Each side of a prosthetic hand hinges on one of these, so that nothing crosses the wearer's wrist. Measure along the hinge axis from the outer face of the cuff's arm, outward positive.

The arm runs from 0 to −5.4 and has a 9 mm reamed seat with a 0.4 mm chamfer at its mouth. The palm's wall runs from 0.3 to 4.6 and has a 10 mm reamed bore; outside it is a recess 12.6 mm across. The palm turns, and the pin must stay still in the arm. A 2.2 × 9.5 screw for plastics crosses the axis at −2.7 to keep it there. The pin goes in from outside and has to be turned to line up with that screw. Skin lies just inside the arm, so nothing may stand out there. Radial load: about 120 N at the palm's wall. Make 400 a year.

The palm must turn on the pin while the arm holds it, so the pin has two diameters: a 9.8 mm journal in the palm and an 8.8 mm shank in the arm. The shoulder between them stops in the seat's chamfer. That leaves the head 0.3 mm clear of the palm, which therefore turns free. The shank ends 0.1 mm short of the arm's inner face.

I print it in PETG, standing on its head, which keeps the shank round. The layers then lie across the axis, so I check bending: 120 N at 2.45 mm from the arm gives 294 N mm, or 4.4 MPa on 8.8 mm. That is low enough.

A 1.7 mm cross hole is drilled for the screw to form its thread in. The tapered head has a 1.3 mm slot, so a driver can turn the pin until the hole lines up.

The part in CadQuery (millimetres):

```python
"""Wrist pin. Along z, the head's underside at z = 0. Its shoulder stops in the arm's chamfer, so the palm turns free under the head."""

import math
import cadquery as cq

ARM_OUT = 37.4
ARM_IN = 32
WRIST_BORE = 10
WRIST_SEAT = 9
WRIST_PLAY = 0.2
WRIST_HEAD_D, WRIST_HEAD_TOP_D, WRIST_HEAD_H, WRIST_HEAD_Y = 12, 9.2, 3.8, 42.3
WRIST_HEAD_SLOT, WRIST_HEAD_HOLE, WRIST_HEAD_DEPTH = 1.3, 3.5, 2.2
CROSS_PILOT = 1.7
CROSS_LEAN = 45
CROSS_Y = (ARM_IN + ARM_OUT) / 2
PIN_CROSS_WAY = (math.sin(math.radians(CROSS_LEAN)), math.cos(math.radians(CROSS_LEAN)), 0)

journal, seat = ((d - WRIST_PLAY) / 2 for d in (WRIST_BORE, WRIST_SEAT))
shoulder, tip = ARM_OUT - WRIST_HEAD_Y, ARM_IN + 0.1 - WRIST_HEAD_Y
pin = (
    cq.Workplane("XZ")
    .polyline([(0, tip), (seat - 0.4, tip), (seat, tip + 0.4), (seat, shoulder + seat - journal), (journal, shoulder), (journal, 0),
               (WRIST_HEAD_D / 2, 0), (WRIST_HEAD_D / 2, 1), (WRIST_HEAD_TOP_D / 2, WRIST_HEAD_H), (0, WRIST_HEAD_H)])
    .close()
    .revolve(360, (0, 0), (0, 1))
)

# A driver in the slot turns the pin until its cross hole meets the screw
slot = (
    cq.Workplane("XY", origin=(0, 0, WRIST_HEAD_H))
    .rect(2 * WRIST_HEAD_D, WRIST_HEAD_SLOT)
    .extrude(-WRIST_HEAD_DEPTH)
)
head_hole = cq.Workplane("XY").circle(WRIST_HEAD_HOLE / 2).extrude(WRIST_HEAD_H)
cross_hole = (
    cq.Workplane(cq.Plane(origin=(0, 0, CROSS_Y - WRIST_HEAD_Y), xDir=(0, 0, 1), normal=PIN_CROSS_WAY))
    .circle(CROSS_PILOT / 2)
    .extrude(WRIST_BORE / 2, both=True)
)

result = pin.cut(slot).cut(head_hole).cut(cross_hole)
```
